Design the enclosure that surrounds a lift-out battery on three sides and carries power units on its front. In truck coordinates (x forward, y left, z up from the ground) the battery fills x 62 to 170, y 192 to 422 and z 250 to 826, and may have 1 mm of play a side in y. The compartment's rear wall has its inner face at x = 58. Five units stand against x = 178, centred on y = 311, each on two M4 screws 8 mm long through 3 mm ears: at z = 350, 460, 526, 590 and 700, with screws 114, 84, 104, 144 and 104 mm apart. A 3 mm guide bar must fit between battery and front. Above, at z = 823, the deck has a strip only 7 mm wide in front of the battery, which must be held up when the 24 kg pack is set down on it. Yearly need: 150.

A U of 4 mm S235, laser-cut and bent, gives the battery its side walls and the units their mounting face in one piece. It is 240 mm wide outside and 232 inside, which leaves the 230 mm battery its 1 mm a side. The open ends of the legs meet the rear wall at x = 58.

Four millimetres gives each M4 screw a thread as long as its diameter. The screw tips stand 1 mm out of the inner face and stay 3 mm from the battery.

The U runs from z = 305 to 760. From its front a tongue 140 mm wide rises to z = 823 and carries the middle of the deck's strip. Without it, 235 N on that strip would bend it over the whole length of the battery opening.

The part in CadQuery (millimetres):

```python
"""Battery well."""

import cadquery as cq

SIDES = (-1, 1)  # right, left
BODY_X = 55
SEAM_X = 178
DECK_TOP = 826
WALL_T = 3
DECK_T = 3
DECK_Z = DECK_TOP - DECK_T
BATTERY_YS = (192, 422)
BATTERY_PLAY = 1
WELL_T, WELL_ZS, WELL_TONGUE = 4, (305, 760), 140
BATTERY_Y, WELL_YS = sum(BATTERY_YS) / 2, [y + s * (BATTERY_PLAY + WELL_T) for s, y in zip(SIDES, BATTERY_YS)]
DEVICES = {"Main fuse": ((311, 350), (100, 36, 40)), "Main contactor": ((311, 460), (70, 80, 58)),
           "Converter 24 V": ((311, 590), (130, 75, 36)), "Converter 12 V": ((311, 700), (90, 60, 28)),
           "Key relay": ((311, 526), (90, 36, 30))}
EAR = 14


def ears(name):
    """The two screw holes of a unit on a mounting plate, as (y, z)."""
    (y, z), (width, _, _) = DEVICES[name]
    return [(y + s * (width + EAR) / 2, z) for s in SIDES]


names = ("Main fuse", "Main contactor", "Key relay", "Converter 24 V", "Converter 12 V")

(inner, outer), r = WELL_YS, 2 * WELL_T
start_x = BODY_X + WALL_T
depth, width, height = SEAM_X - start_x, outer - inner, WELL_ZS[1] - WELL_ZS[0]

cavity = (
    cq.Workplane("XY", origin=(start_x, inner + WELL_T, WELL_ZS[0]))
    .box(depth - WELL_T, width - 2 * WELL_T, height, centered=False)
    .edges("|Z and >X")
    .fillet(r - WELL_T)
)
well = (
    cq.Workplane("XY", origin=(start_x, inner, WELL_ZS[0]))
    .box(depth, width, height, centered=False)
    .edges("|Z and >X")
    .fillet(r)
    .cut(cavity)
)

plate = cq.Workplane("YZ", origin=(SEAM_X - WELL_T, 0, 0))
screw_holes = (
    plate.pushPoints([spot for name in names for spot in ears(name)])
    .circle(4 / 2)
    .extrude(WELL_T)
)

# a tongue carries the deck's edge beside the battery
tongue = (
    plate.center(BATTERY_Y, (WELL_ZS[1] + DECK_Z) / 2)
    .rect(WELL_TONGUE, DECK_Z - WELL_ZS[1])
    .extrude(WELL_T)
    .edges("|X and >Z")
    .fillet(WELL_T)
)

result = well.cut(screw_holes).union(tongue)
```
